Ahead of each roller box on a robot track, something must keep grinding dust and chips off the rail and leave a film of oil, at up to 1 m/s. Taking the middle of the rail's top as datum, the rollers run from 22 to 87 mm out on both sides, screw heads 30 mm wide and 20 mm high stand along the middle, and the box's upright end face has M6 threads 55 mm out on each side and 26 mm up. An end buffer of 80 mm diameter meets the same face, centred 133 mm out on one side, and a steel keeper presses the part against the face from outside; 80 a year.

Felt suits both tasks: it holds oil, and its edge follows the rail without scratching it. The piece is cut from 8 mm sheet by its outline, so 80 a year need no die.

Its lower edge touches the rail from 20 to 89 mm on each side, which covers the rollers' paths with 2 mm to spare. The outer edge at 89 mm still clears the buffer, whose side lies at 93. A slot 40 mm wide, whose top lies 27 mm above the rail, passes the screw heads with 5 mm at each side and 7 above. The felt reaches 43 mm above the rail, which leaves a bridge of 16 mm over the slot to keep it in one piece. Two 6.6 mm holes take the M6 screws.

The lower edge is cut 1 mm below the rail's top, so the felt is 44 mm high in all, and on the rail its soft edge is squeezed by that 1 mm. An edge cut level with the rail would have nothing to press it down. The holes let the felt be set 0.3 mm lower at most; once cutting error and wear exceeded that, dust would pass under it and the oil film would fail. With the squeeze, they may take 1.3 mm in all before that happens.

The part in OpenSCAD (millimetres):

```openscad
// Rail wiper.

$fn = 96;
eps = 0.01;

BOX_WEB = 20;
BOX_WALL = [89, 109];
BOX_LEDGE = [3, 43];
HEAD_ROOM = 27;
WIPER_SPOTS = [for (x = [-55, 55]) [x, 26]];
WIPER_T = 8;
WIPER_SQUEEZE = 1;  // the felt's lower edge is cut this far below the rail's top, which presses it on the rail
WIPER_HOLE = 6.6;
WIPER_CORNER = 4;

// An oil-soaked felt wipes and oils the rail ahead of each box; its keeper stands clear of the rail by the lift
module wiper_flat(lift = -WIPER_SQUEEZE) {
    wall = BOX_WALL[0];
    top = BOX_LEDGE[1];

    difference() {
        hull() {
            translate([-wall, lift])
                square([2 * wall, top - WIPER_CORNER - lift]);
            for (side = [-1, 1])
                translate([side * (wall - WIPER_CORNER), top - WIPER_CORNER])
                    circle(r = WIPER_CORNER);
        }
        translate([-BOX_WEB, lift - eps])
            square([2 * BOX_WEB, HEAD_ROOM - lift + eps]);
        for (spot = WIPER_SPOTS)
            translate(spot)
                circle(d = WIPER_HOLE);
    }
}

linear_extrude(height = WIPER_T)
    wiper_flat();
```
